One corner of a saw stand is adjusted by an M8 screw that turns in the frame above. The foot goes on the screw's lower end, turns with it, and is what the user grips to adjust it.

- The frame's underside is 31 mm above the floor at mid setting, and the foot must still be able to rise 4.7 mm.
- The screw comes up from below. Its head is 14 mm across and 4.4 mm high, on a 16 mm washer 1.6 mm thick.
- On top of the foot lie a 24 mm washer and a thin nut, 6 mm high together, which clamp it.
- Carry 450 N on wet or rough concrete without slipping or scratching; the screw head must stay off the floor.
- 15,000 a year.

Height is the tight thing here. Of the 31 mm, nut and washer take 6 and the travel 4.7, which leaves 20.3 mm. I make the foot 20 mm high.

It is a round block of natural rubber, 37 mm across, wide enough to turn by hand and to overlap the 24 mm washer. A recess 18 mm wide and 11 mm deep takes the screw head and its washer, and leaves the head 5 mm above the floor. Above it 9 mm of rubber is clamped between the two washers, round an 8.5 mm hole, so foot and screw turn together.

The upper edge is rounded by 5 mm and the lower by 2 mm. About 590 mm² meets the floor, so 450 N gives under 0.8 MPa.

It is compression moulded. The recess opens toward the floor with a slight taper, so the mould needs no side parts.

The part in CadQuery (millimetres):

```python
"""Levelling foot."""

from math import radians, tan
import cadquery as cq

DRAFT = 1
PIVOT_HOLE = 8.5
FOOT_D = 37
FOOT_H = 20
FOOT_RECESS = (18, 11)


def lean(depth, draft=DRAFT):
    """What a moulded wall leans over this depth."""
    return depth * tan(radians(draft))


d = FOOT_D
height = FOOT_H
recess = FOOT_RECESS
shoulder = 5

r, (recess_d, depth) = d / 2, recess

body = (
    cq.Workplane("XY")
    .circle(r)
    .extrude(height)
    .faces("<Z").edges().fillet(2)
    .faces(">Z").edges().fillet(shoulder)
    .faces(">Z").workplane(origin=(0, 0, height)).hole(PIVOT_HOLE)
)

hollow = cq.Workplane("XY").circle(recess_d / 2 + lean(depth)).extrude(depth, taper=DRAFT)

result = body.cut(hollow)
```
